Moving clamp of a screw terminal, used in a breaker and in a surge arrester.

- Datum: underside of a fixed copper tongue, 6.4 mm wide and 1.2 or 1.5 mm thick.
- The cage surrounds the tongue. An M5 screw comes from above and its end presses on the tongue; turning it lifts the cage, which clamps the wire against the underside.
- Wire: crimped ferrule, 3.4 mm high and 3.6 mm wide. The terminal must open well beyond this and close to under 1 mm.
- Guides in the housings: 10.2 mm apart across the tongue, 10 mm along it.
- Room below the datum: 9.7 mm. Two housing shelves under the screw's head stand 11.5 mm above it, 5.6 mm apart.
- Tightening torque: up to 4.5 Nm, which gives at least 4.5 kN.
- Indoor switchgear, pollution degree 2.
- 180,000 a year.

The screw tries to burst the cage: it lifts the roof while the wire holds the floor down. A loop folded from 1.5 mm steel strip takes this as tension in two walls. At 9 mm long they have 2 × 9 × 1.5 = 27 mm², so 4.5 kN gives 167 MPa.

The strip's ends lap over each other in the roof and are tapped together. The screw thus locks the loop shut, and the M5 thread has nearly four turns instead of two in a single layer.

The floor is the weak place. It bends under the narrow ferrule. As a beam 6.8 mm long, held at both walls and loaded over 3.6 mm, it sees about 3.5 Nm at 4.5 kN. On 9 × 1.5² / 6 = 3.4 mm³ that is about 1,000 MPa, and more where the walls give. This is too much for soft DC01, so the cage is case-hardened after folding and tapping. Zinc plating follows, and straight after it a bake at about 200 °C: the hardened skin takes up hydrogen in the bath and could otherwise crack later under the screw's pull.

Inside, 6.8 mm clears the tongue, and outside, 9.8 mm clears the guides, by 0.2 mm a side. The 9 mm height opens about 7.3 to 7.6 mm for the wire: the tongue takes 1.2 or 1.5 mm, and its edge meets the bend under the roof 0.24 mm before the roof itself. Rising, the roof meets the shelves with 0.6 mm left.

CAD program (CadQuery, mm):

```python
"""Cage. Lift cage of folded strip, tapped M5 through its two lapped ends; origin on its floor"""

import cadquery as cq

CAGE_LONG = 9
CAGE_WIDE = 6.8
CAGE_HIGH = 9
CAGE_WALL = 1.5
CAGE_BEND = 0.75

y, roof = (CAGE_WIDE + CAGE_WALL) / 2, CAGE_HIGH + CAGE_WALL / 2
lap = roof + CAGE_WALL + 0.1
inside, outside = CAGE_WIDE / 2, CAGE_WIDE / 2 + CAGE_WALL

# The edge view of the strip: round its outside, then back round its inside
outline = [
    (3, CAGE_HIGH + CAGE_WALL),
    (-outside, CAGE_HIGH + CAGE_WALL),
    (-outside, -CAGE_WALL),
    (outside, -CAGE_WALL),
    (outside, lap + CAGE_WALL / 2),
    (-y, lap + CAGE_WALL / 2),
    (-y, lap - CAGE_WALL / 2),
    (inside, lap - CAGE_WALL / 2),
    (inside, 0),
    (-inside, 0),
    (-inside, CAGE_HIGH),
    (3, CAGE_HIGH),
]

cage = (
    cq.Workplane("YZ", origin=(-CAGE_LONG / 2, 0, 0))
    .polyline(outline)
    .close()
    .extrude(CAGE_LONG)
)

# Bends
cage = cage.edges("|X").filter(lambda e: abs(abs(e.Center().y) - inside) < 0.01).fillet(CAGE_BEND)
cage = cage.edges("|X").filter(lambda e: abs(abs(e.Center().y) - outside) < 0.01).fillet(CAGE_BEND + CAGE_WALL)

# M5 thread through both laps
thread = cq.Workplane("XY", origin=(0, 0, CAGE_HIGH - 1)).circle(5 / 2).extrude(lap + 1 - (CAGE_HIGH - 1))
result = cage.cut(thread)
```
